Design the end piece of a foot that also measures ground temperature on an asteroid rover. The foot is an insulating tube, 2 mm outside and 1.2 mm inside, which leans at 45°; a glass thermistor of 1.1 mm diameter lies in its bore behind your piece. The rover's other feet reach 3 mm beyond the tube's end and finish in a flat of 0.8 mm, and this one must stand level with them. If the rover rests on a single foot on the bench, the tip takes about 4 N along the tube and 4 N sideways. On the asteroid it meets grit, vacuum and -50 to 80 °C. We use eight a year.

Grit and a small contact area call for a hard metal, and a solid piece also leads the ground's temperature to the thermistor. I turn it from stainless steel 420, harden it and plate it with gold.

The head is 2 mm across, flush with the tube, and 3 mm long. Its last 1.2 mm tapers to a 0.8 mm flat, to match the other feet.

A spigot 2 mm long enters the bore and ends against the thermistor. At 1.15 mm diameter it leaves 0.025 mm all round for adhesive, and a small chamfer helps it in. The shoulder takes the push along the tube. The 4 N sideways act 3 mm out, so the spigot sees at most 12 N mm / 0.149 mm³ = 80 MPa, which is little for hardened steel.

The part in build123d (millimetres):

```python
"""Probe tip. Z runs along the foot from the tube's inner end; the tube's outer end, where the shoulder sits, is at z = 19.6."""

from build123d import *

GLUE = 0.05
PIN_D = 2
PIN_L = 22.6
PIN_TIP_D = 0.8
PIN_TIP_L = 1.2
PROBE_BORE = 1.2
PROBE_CAP = 3
PROBE_SPIGOT = 2
PROBE_L = PIN_L - PROBE_CAP


def half_section(points):
    """The section of a turned piece, from (radius, z)."""
    with BuildSketch(Plane.XZ) as section:
        with BuildLine():
            Polyline(*points, close=True)
        make_face()
    return section.sketch


PIN_TIP = [(PIN_TIP_D / 2, PIN_L), (PIN_D / 2, PIN_L - PIN_TIP_L)]
PROBE_SPIGOT_R = (PROBE_BORE - GLUE) / 2
PROBE_ROOT = [(PROBE_SPIGOT_R - 0.15, PROBE_L - PROBE_SPIGOT), (PROBE_SPIGOT_R, PROBE_L - PROBE_SPIGOT + 0.15), (PROBE_SPIGOT_R, PROBE_L), (PIN_D / 2, PROBE_L)]

with BuildPart() as tip:
    revolve(half_section([(0, PROBE_L - PROBE_SPIGOT), *PROBE_ROOT, *PIN_TIP[::-1], (0, PIN_L)]), Axis.Z)

result = tip.part
```
